At the pulley end of a 450 W servo motor, this part carries the front bearing and bolts the motor to its mounting, with a 90 mm square flange, an 80 h7 pilot 5 high and four M6 bolts on a 100 circle at 45 degrees, put in from the motor's side. Measured back from the flange face, a 6004 bearing (42 outside) lies from 4 to 16, with a 55 mm retaining ring, 3.42 thick, screwed on behind it by three M3 x 10 on a 49 circle; a 35 mm shaft seal lies from 2.3 behind the face to 4.7 in front; coil ends fill radii 28.5 to 39.1 from 14.7 back to the stator's 82 mm stack at 25.5; and at 30 the frame begins, with an 84.94 spigot 4 long, a 1.2 O-ring on its end, and four M4 threads on a 95 circle, 15 degrees from the M6 bolts. The bearing takes 731 N radially and 98 N of thrust either way, the outside is washed down, and 5,000 are needed a year.

Bearing, seal, pilot and frame must share one axis, and the corners need pockets that would be slow to mill. At 5,000 a year I die-cast it in A380 and turn only the seats and faces.

Open channels along the corners let the M6 heads reach the back of a 10 mm flange. The M4 screws come from the front, in notches 5 deep, so their 4 mm heads stay under the mounting face.

The bearing boss has a 3 mm wall, and six ribs, 2.4 to 3 thick, tie it to the outer wall against the 731 N. The retainer's bosses stop 0.2 short of the bearing's rear face, so the ring clamps the bearing and not the casting. Their threads are blind, 7.5 deep, and open no path for water.

The frame's register is 4.95 deep. Over a 4 mm spigot that leaves 0.95 for the 1.2 cord, a squeeze of 21 percent.

The model, in build123d:

```python
"""Front bracket. Z runs along the shaft: 0 on the flange face, plus toward the pulley, minus back toward the frame and the encoder at the motor's far end."""

import math
from functools import cache
from build123d import *

SQUARE, CORNER_D, FLANGE_T = 90, 120, 10
PILOT_D, PILOT_H = 80, 5
BOLT_CIRCLE = 100
BOLT_HOLE = 6.6
FRAME_FRONT_Z = -30
FRONT_BAND_Z = -13.5
BARREL_D = 89
RIB_IN, RIB_OUT, RIB_R = 19, 27.6, 0.8
BODY_SCREW_CIRCLE = 95
BODY_SCREW_ANGLE = 60
NOTCH_W = 9.8
NOTCH_DEPTH = 5
CHANNEL_FLOOR, CHANNEL_R, ROOT_R, EDGE_R = 44.2, 3, 1.2, 0.6  # from the axis, at the flange; the blends of the casting
M4_CLEAR = 4.5
DRAFT, PIN_DRAFT, CORE_DRAFT, STOCK, LEAD_IN, REGISTER_LEAD_IN = 1, 1.5, 2, 0.5, 0.4, 0.3
SHUT_OFF_DRAFT = 3  # on walls that run out where the halves of a tool shut on each other
WALL = 3.5
WEB_RIB = 2.5
CAST_R, FOOT_R, SCREW_CORE_DEPTH = 1.5, 0.6, 11
RIB_CORE_AT, RIB_CORE_D, RIB_CORE_DEPTH = (40.2, 23.3), 5.2, 17
REGISTER_D, FRAME_SPIGOT_H = 85, 4  # a turned spigot at each end of the frame centres its bracket
STATOR_GLAND_DEPTH = 0.95
REGISTER_DEPTH = FRAME_SPIGOT_H + STATOR_GLAND_DEPTH
FRONT_BEARING, FRONT_BEARING_Z = (20, 42, 12, 27), -4  # 6004: bore, outside, width, over the inner ring
SEAT_PLAY = 0.01  # of the bearing's outer ring, on the diameter
SEAL_D, SEAL_W, SEAL_Z, SEAL_STOP_D = 35, 7, 4.7, 32  # fitted from the front over a sleeve, spring side out, with grease between its lips
FACE_FLOOR_Z, PILOT_WALL, SEAL_BOSS_D = 1, 4, 39
RETAINER_D = 55
RETAINER_GAP = 0.2  # to its bosses, so that the three screws clamp the outer ring, at 0.5 N m each
RETAINER_CIRCLE, RETAINER_BOSS_D, WEB_RIB_Z = 49, 7, -12
RETAINER_THREAD = 7.5
RETAINER_Z = FRONT_BEARING_Z - FRONT_BEARING[2]
BEARING_BOSS_Z, SEAL_STOP_Z = RETAINER_Z + RETAINER_GAP, SEAL_Z - SEAL_W
STATOR_D = 82
UP = (Align.CENTER, Align.CENTER, Align.MIN)


def tan(degrees):
    return math.tan(math.radians(degrees))


def polar(radius, degrees):
    return radius * math.cos(math.radians(degrees)), radius * math.sin(math.radians(degrees))


def ring_of(diameter, count, first=0):
    return [polar(diameter / 2, first + 360 * k / count) for k in range(count)]


def quartered(x, y):
    return [(x, y), (-y, x), (-x, -y), (y, -x)]


BOLTS = ring_of(BOLT_CIRCLE, 4, 45)
BODY_SCREWS = ring_of(BODY_SCREW_CIRCLE, 4, BODY_SCREW_ANGLE)
RETAINER_SCREWS = ring_of(RETAINER_CIRCLE, 3, 90)


def half_section(*points):
    """A profile of (radius, station) points, to be revolved about Z; a third number rounds that corner."""
    with BuildSketch(Plane.XZ) as profile:
        with BuildLine():
            Polyline(*[point[:2] for point in points], close=True)
        make_face()
        for r, z, radius in (point for point in points if len(point) == 3):
            fillet(profile.vertices().sort_by_distance((r, z, 0))[0], radius)
    return profile.sketch


def rearward(outline, z):
    """The outline's faces at station z, facing the encoder end."""
    return [-face.moved(Pos(0, 0, z)) for face in outline.faces()]


def round_outline(diameter, places=((0, 0),)):
    with BuildSketch() as outline:
        with Locations(*places):
            Circle(diameter / 2)
    return outline.sketch


def cornered_outline(inset):
    """The barrel with its corners solid from rib to rib; inset is what a casting's draft has taken off."""
    side, middle = SQUARE / 2 - RIB_IN - 2 * inset, (SQUARE / 2 + RIB_IN) / 2
    with BuildSketch() as outline:
        Circle(BARREL_D / 2 - inset / 2)
        with Locations(*quartered(middle, middle)):
            Rectangle(side, side)
        fillet([v for v in outline.vertices() if min(abs(v.X), abs(v.Y)) > RIB_IN / 2], RIB_R)
    return outline.sketch


def register_profile(z, way):
    """A bracket's register for the frame's spigot, from the joint face at z to the floor that the O-ring seals on."""
    r = REGISTER_D / 2
    return [(r + REGISTER_LEAD_IN, z), (r, z + way * REGISTER_LEAD_IN), (r, z + way * REGISTER_DEPTH)]


def register_section(z, way):
    return half_section((0, z), *register_profile(z, way), (0, z + way * REGISTER_DEPTH))


def cored_register(z, way):
    """The same as cast, up to the wall of the room behind it."""
    r, floor = REGISTER_D / 2 - STOCK, z + way * (REGISTER_DEPTH - STOCK)
    return [(0, z - way * STOCK), (r + 0.15, z - way * STOCK), (r - 0.15, floor, FOOT_R), (STATOR_D / 2 - STOCK, floor)]


def cored_holes(diameter, places, z, depth):
    """Tapered die pins that enter at station z, toward the encoder or, with a negative depth, toward the pulley."""
    with BuildPart() as pins:
        extrude(rearward(round_outline(diameter, places), z), depth, taper=PIN_DRAFT)
    return pins.part


def flange_cores():
    """The notches that sink the front body screws, and a hollow in each rib that has no screw."""
    x, y = BODY_SCREWS[0]
    with BuildSketch() as notches:
        with PolarLocations(0, 4):
            with Locations((x, y + NOTCH_W / 2)):
                SlotCenterToCenter(NOTCH_W, NOTCH_W, rotation=90)
    with BuildPart() as cores:
        extrude(rearward(notches.sketch, STOCK), NOTCH_DEPTH + STOCK, taper=SHUT_OFF_DRAFT)
        add(cored_holes(M4_CLEAR - STOCK, BODY_SCREWS, -NOTCH_DEPTH, SCREW_CORE_DEPTH))
        add(cored_holes(RIB_CORE_D, quartered(*RIB_CORE_AT), STOCK, RIB_CORE_DEPTH))
    return cores.part


def bolt_channels():
    """The way for a flange bolt along each corner, blended into the flange."""
    side = RIB_OUT - (STOCK + FLANGE_T) * tan(DRAFT)
    root = CHANNEL_FLOOR * math.sqrt(2) - side
    with BuildSketch(Plane.XY.offset(-FLANGE_T)) as outline:
        Polygon((side, root), (root, side), (CORNER_D, side), (side, CORNER_D), align=None)
        fillet(outline.vertices(), CHANNEL_R)
    with BuildPart() as channel:
        extrude(-outline.sketch.face(), -FRAME_FRONT_Z, taper=-DRAFT)
        fillet(channel.edges().group_by(Axis.Z)[-1], ROOT_R)
    with BuildPart() as channels:
        with PolarLocations(0, 4):
            add(channel.part)
    return channels.part


@cache
def front_casting():
    """The front bracket as it leaves the die, which parts at the flange face."""
    top, rear, floor = PILOT_H + STOCK, FRAME_FRONT_Z - STOCK, FACE_FLOOR_Z - WALL
    lean, bore_r = tan(CORE_DRAFT), FRONT_BEARING[1] / 2
    with BuildSketch() as flange:
        Rectangle(SQUARE, SQUARE)
        Circle(CORNER_D / 2, mode=Mode.INTERSECT)
        fillet(flange.vertices(), 2)
    with BuildPart() as casting:
        extrude(rearward(flange.sketch, STOCK), STOCK - FRONT_BAND_Z, taper=DRAFT)
        extrude(rearward(cornered_outline((STOCK - FRONT_BAND_Z) * tan(DRAFT)), FRONT_BAND_Z), FRONT_BAND_Z - rear, taper=DRAFT)
        add(bolt_channels(), mode=Mode.SUBTRACT)
        fillet([e for e in casting.edges().filter_by(GeomType.LINE) if abs(e.center().Z + FLANGE_T) < 0.01 and max(abs(e.center().X), abs(e.center().Y)) > SQUARE / 2 - 0.5], EDGE_R)
        pilot_r, seal_r = PILOT_D / 2 + STOCK, SEAL_BOSS_D / 2
        revolve(half_section((0, 0), (pilot_r + 1.2, 0), (pilot_r + 1.2, STOCK), (pilot_r + 0.2, STOCK, FOOT_R), (pilot_r, top), (pilot_r - STOCK - PILOT_WALL, top),
                             (pilot_r - 2 * STOCK - PILOT_WALL, FACE_FLOOR_Z, CAST_R), (seal_r + STOCK, FACE_FLOOR_Z, FOOT_R), (seal_r, top), (0, top)), Axis.Z)
        # The room for the front coil ends, round the bearing boss
        wall_r, boss_r, boss_end = STATOR_D / 2 - STOCK, bore_r + WALL - STOCK, BEARING_BOSS_Z - STOCK
        room = half_section(*cored_register(FRAME_FRONT_Z, 1), (wall_r - (floor - rear) * tan(PIN_DRAFT), floor, CAST_R), (boss_r + (floor - boss_end) * lean, floor, CAST_R),
                            (boss_r, boss_end), (0, boss_end))
        revolve(room, Axis.Z, mode=Mode.SUBTRACT)
        extrude(rearward(round_outline(RETAINER_BOSS_D + 1, RETAINER_SCREWS), floor + 1), floor + 1 - boss_end, taper=CORE_DRAFT)
        with BuildSketch(mode=Mode.PRIVATE) as ribs:
            with PolarLocations((bore_r + 1 + wall_r + 1) / 2, 6, 0):
                Rectangle(wall_r - bore_r, WEB_RIB + 0.6)
        extrude(rearward(ribs.sketch, floor + 1), floor + 1 - WEB_RIB_Z, taper=CORE_DRAFT)
        # Cored bearing and seal seats
        step, stop = FRONT_BEARING_Z - STOCK, SEAL_STOP_Z + STOCK
        revolve(half_section((0, boss_end), (bore_r - 0.3, boss_end), (bore_r - 0.7, step, FOOT_R), (SEAL_STOP_D / 2 - 0.7, step), (SEAL_STOP_D / 2 - STOCK, stop),
                             (SEAL_D / 2 - 0.7, stop, FOOT_R / 2), (SEAL_D / 2 - 0.3, top), (0, top)), Axis.Z, mode=Mode.SUBTRACT)
        add(flange_cores(), mode=Mode.SUBTRACT)
        add(cored_holes(M4_CLEAR - STOCK, BODY_SCREWS, rear, -SCREW_CORE_DEPTH), mode=Mode.SUBTRACT)
        add(cored_holes(BOLT_HOLE - STOCK, BOLTS, -FLANGE_T, -FLANGE_T - STOCK), mode=Mode.SUBTRACT)
    return casting.part


far, r = CORNER_D, PILOT_D / 2
bore_r, seal_r, stop_r, boss = (FRONT_BEARING[1] + SEAT_PLAY) / 2, SEAL_D / 2, SEAL_STOP_D / 2, BEARING_BOSS_Z
with BuildPart() as bracket:
    add(front_casting())
    # Turned: flange face, pilot, joint face, register, bearing and seal seats
    revolve(half_section((far, 0), (r, 0), (r, PILOT_H - LEAD_IN), (r - LEAD_IN, PILOT_H), (0, PILOT_H), (0, 2 * PILOT_H), (far, 2 * PILOT_H)), Axis.Z, mode=Mode.SUBTRACT)
    split(bisect_by=Plane.XY.offset(FRAME_FRONT_Z), keep=Keep.TOP)
    revolve(register_section(FRAME_FRONT_Z, 1), Axis.Z, mode=Mode.SUBTRACT)
    revolve(half_section((0, boss - 1), (RETAINER_D / 2 + 2, boss - 1), (RETAINER_D / 2 + 2, boss), (bore_r + LEAD_IN, boss), (bore_r, boss + LEAD_IN),
                         (bore_r, FRONT_BEARING_Z), (stop_r, FRONT_BEARING_Z), (stop_r, SEAL_STOP_Z), (seal_r, SEAL_STOP_Z), (seal_r, PILOT_H - 1),
                         (seal_r + LEAD_IN, PILOT_H), (0, PILOT_H)), Axis.Z, mode=Mode.SUBTRACT)
    with Locations(*BODY_SCREWS):
        Hole(M4_CLEAR / 2)
    with Locations(*BOLTS):
        Hole(BOLT_HOLE / 2)
    with Locations(*[(x, y, boss) for x, y in RETAINER_SCREWS]):
        Cylinder(1.5, RETAINER_THREAD, align=UP, mode=Mode.SUBTRACT)

result = bracket.part
```
